- Clamps a micrometer's thimble and carries its slipping ratchet; 3,000 a year.
- Datum: rear face of the clamping disc (14 mm across, 1 mm thick, 4.2 mm hole); distances run rearward.
- Spindle: M4 hole, threaded from -2 to -10.2.
- Spring: 6 mm outside, 0.5 mm wire; fills 4.8 to 10.2 at rest.
- Sliding ring: 2.3 mm thick, at 10.2 to 12.5. Its 4.6 mm hole has two flats 3.3 mm apart. The stud turns it, and it slides forward 0.7 mm at each click; it should stop before the spring is solid.
- Knob: turns freely on the stud. Its 7.2 mm bore starts at 3.6; an end wall with a 3.2 mm hole lies from 14.8 to 16.4. A second ring like the sliding one, turned over to mesh with it, is pressed into the knob at 12.5 to 14.8; the stud must turn freely between its flats too.
- An M2 × 4 pan-head screw keeps the knob on.
- Load: 4 N·mm at slip, 3.1 N spring thrust; tightened with a 1.5 mm pin.

One turned piece of free-cutting steel does every job in steps. The M4 end is 7 mm long with its relief, which puts about 5 mm of thread into the spindle. The 8.5 mm neck presses on the disc and has a 1.5 mm cross hole for the pin.

Next comes a 7.1 mm spigot that guides the knob's bore; its end, at 4.8 mm, seats the spring. The 4.5 mm stem has flats 3.2 mm apart over 3 mm. They drive the sliding ring, and where they end they stop it after 1.5 mm.

The knob's end wall runs on a 3.1 mm journal that ends level with the wall at 16.4 mm. The M2 screw can therefore be tight on the stud while the knob still turns. Its tapped hole leaves 0.55 mm of wall in the journal, enough for 3.1 N. Dark plating protects the steel.

CAD program (CadQuery, mm):

```python
"""Ratchet stud."""

from math import radians, tan
import cadquery as cq

LEAD_IN = 0.4
RELIEF_W = 1.5
RELIEF_DEPTH = 0.4
SPANNER_HOLE_D = 1.5
STUD_THREAD_D = 4
STUD_THREAD_L = 7
NECK_D, NECK_L, KNOB_GAP = 8.5, 3.4, 0.2
KNOB_BORE = 7.2
KNOB_FLOOR = 11.2
KNOB_WALL = 1.6
KNOB_HOLE = 3.2
RING_T = 2.3
RING_HOLE = 4.6
RING_FLATS = 3.3
SPIGOT_L, STEM_PLAY, RING_SEAT, RING_TRAVEL = 1.4, 0.1, 1.5, 1.5
END_SCREW, END_PITCH, END_HOLE_L = (2, 4), 0.4, 4.8  # M2 x 4
KNOB_Z, SPRING_Z = NECK_L + KNOB_GAP, NECK_L + SPIGOT_L
MESH_Z = KNOB_Z + KNOB_FLOOR - RING_T
STEM_END = MESH_Z - RING_T + RING_SEAT
FLATS_L = RING_SEAT + RING_TRAVEL
STUD_L = KNOB_Z + KNOB_FLOOR + KNOB_WALL


def turned(*outline):
    """A solid about Z from its half section: (diameter, z) corners."""
    return (
        cq.Workplane("XZ")
        .polyline([(d / 2, z) for d, z in outline])
        .close()
        .revolve(360, (0, 0, 0), (0, 1, 0))
    )


def drill_point(d):
    return d / 2 / tan(radians(59))


def relief(d, z, width=RELIEF_W):
    """The groove at the end of a thread or of a ground seat."""
    return turned((d - 2 * RELIEF_DEPTH, z), (d + 1, z), (d + 1, z + width), (d - 2 * RELIEF_DEPTH, z + width))


def tapped_hole(d, pitch, depth, deeper=None):
    """A blind thread that runs down from z = 0, as a rule drilled three pitches deeper."""
    core, drilled = d - pitch, depth + (deeper or 3 * pitch)
    return turned((0, 0), (d, 0), (d, -depth), (core, -depth), (core, -drilled), (0, -drilled - drill_point(core)))


spigot, stem, journal = KNOB_BORE - STEM_PLAY, RING_HOLE - STEM_PLAY, KNOB_HOLE - STEM_PLAY

flats = (
    cq.Workplane("XY", origin=(0, 0, STEM_END))
    .circle(stem)
    .extrude(-FLATS_L)
    .cut(
        cq.Workplane("XY", origin=(0, 0, STEM_END))
        .rect(RING_FLATS - STEM_PLAY, 2 * stem)
        .extrude(-FLATS_L)
    )
)
spanner_hole = (
    cq.Workplane("YZ")
    .center(0, NECK_L / 2)
    .circle(SPANNER_HOLE_D / 2)
    .extrude(NECK_D, both=True)
)

stud = (
    turned((0, -STUD_THREAD_L), (STUD_THREAD_D, -STUD_THREAD_L), (STUD_THREAD_D, 0), (NECK_D, 0), (NECK_D, NECK_L), (spigot, NECK_L), (spigot, SPRING_Z),
           (stem, SPRING_Z), (stem, STEM_END), (journal, STEM_END), (journal, STUD_L), (0, STUD_L))
    .faces("<Z")
    .edges()
    .chamfer(LEAD_IN)
    .cut(relief(STUD_THREAD_D, -RELIEF_W))
    .cut(flats)
    .cut(tapped_hole(END_SCREW[0], END_PITCH, END_HOLE_L).translate((0, 0, STUD_L)))
    .cut(spanner_hole)
)

result = stud
```
